Cool a 10 W video transmitter inside a drone's rear bay. The transmitter lies over a laminate deck that conducts almost no heat, and the propellers blow air past the deck's underside.

Datum: transmitter centre, millimetres.
- Transmitter: 33.5 square. Its underside is a flat sole, 22 x 20, level with four feet tapped M2, 5 deep, on a 25.5 square.
- M2 x 8 screws come up through the deck and the heat sink into those feet.
- Deck: 2.5 thick, with one window on each side of the centreline. Corners are at (3.2, ±11.5) and (10.3, ±4.3), mirrored for the other side, with 1.1 radii.
- Nothing may hang below the deck, where it would be struck in landings.
- Keep it light. Make 1,000 a year.

Heat has to cross from the sole into the air below, so one piece of aluminium does both: a plate against the transmitter and fins in the deck's windows. 6061-T6 conducts well and mills cleanly; anodising protects it.

The plate is 1.5 mm thick. With the deck's 2.5 mm, that leaves 4 mm of the M2 x 8 screws in the feet, which are tapped 5 mm deep. It is 30.6 mm square, enough to put 1.45 mm of metal outside the 2.2 mm screw holes, and is waisted at the sides.

Each finned pad follows its window with 0.3 mm of play, so it drops in without touching the laminate. Grooves 1.6 mm wide leave three fins about 1 mm thick on each pad, joined by a 1 mm bar across the middle. The fins are 2 mm deep in a 2.5 mm deck, so they end 0.5 mm inside it and can't be struck by flat ground. Temperature at 10 W without propeller wash is still to be measured.

The model, in FreeCAD:

```python
"""Heat sink."""

import math
import FreeCAD as App
import Part
from FreeCAD import Vector

M2_HOLE = 2.2
VTX_SQUARE = 25.5
VENT = [(3.2, 11.5, 1.1), (10.3, 4.3, 1.1), (10.3, -4.3, 1.1), (3.2, -11.5, 1.1)]  # from the transmitter's centre
SINK_T, FIN_H, FIN_PLAY = 1.5, 2, 0.3
SINK_HALF = [(15.3, 15.3, 2.5), (15.3, 10, 3), (12.5, 6.5, 3), (12.5, -6.5, 3), (15.3, -10, 3), (15.3, -15.3, 2.5)]
FIN_GAP, FIN_GAPS_X, FIN_BAR = 1.6, (5.4, 8), 1


def whole(half):
    """The right half of an outline, and its mirror image."""
    return half + [(-x, y, r) for x, y, r in half[::-1] if x]


def pair(point):
    return [(point[0], point[1]), (-point[0], point[1])]


def four(point):
    return pair(point) + pair((point[0], -point[1]))


def square(side):
    return four((side / 2, side / 2))


def outline(corners):
    """The face inside straight edges that meet in rounded corners."""
    turns = []
    for before, (x, y, r), after in zip(corners[-1:] + corners[:-1], corners, corners[1:] + corners[:1]):
        at = Vector(x, y, 0)
        a = (Vector(before[0], before[1], 0) - at).normalize()
        b = (Vector(after[0], after[1], 0) - at).normalize()
        half = a.getAngle(b) / 2
        run = r / math.tan(half)
        turns.append((at + a * run, at + (a + b).normalize() * (r / math.sin(half) - r), at + b * run))
    edges = []
    for (start, middle, end), following in zip(turns, turns[1:] + turns[:1]):
        edges.append(Part.Arc(start, middle, end).toShape())
        edges.append(Part.makeLine(end, following[0]))
    return Part.Face(Part.Wire(edges))


def slot(start, end, width):
    """A round-ended slot between two centres."""
    start, end = Vector(*start), Vector(*end)
    run = (end - start).normalize() * (width / 2)
    side = Vector(-run.y, run.x, 0)
    return Part.Face(Part.Wire([
        Part.Arc(start + side, start - run, start - side).toShape(),
        Part.makeLine(start - side, end - side),
        Part.Arc(end - side, end + run, end + side).toShape(),
        Part.makeLine(end + side, start + side),
    ]))


def flipped(corners, sx, sy):
    return [(sx * x, sy * y, r) for x, y, r in corners]


QUADRANTS = [(1, 1), (-1, 1), (1, -1), (-1, -1)]


def fin_field():
    """The two finned pads that stand in the deck's windows."""
    return [outline(flipped(VENT, side, 1)).makeOffset2D(-FIN_PLAY) for side in (1, -1)]


def fin_gaps():
    """Centre lines of the grooves between the fins; each runs out at its far end."""
    start = FIN_BAR / 2 + FIN_GAP / 2
    return [((sx * x, sy * start), (sx * x, sy * VENT[0][1])) for x in FIN_GAPS_X for sx, sy in QUADRANTS]


sink = outline(whole(SINK_HALF)).extrude(Vector(0, 0, SINK_T))
down = Vector(0, 0, -FIN_H)
gaps = [slot(start, end, FIN_GAP).extrude(down) for start, end in fin_gaps()]
fins = [pad.extrude(down).cut(gaps) for pad in fin_field()]
sink = sink.fuse(fins)
holes = [Part.makeCylinder(M2_HOLE / 2, SINK_T, Vector(x, y, 0)) for x, y in square(VTX_SQUARE)]
sink = sink.cut(holes).removeSplitter()

result = sink
Part.show(result)
```
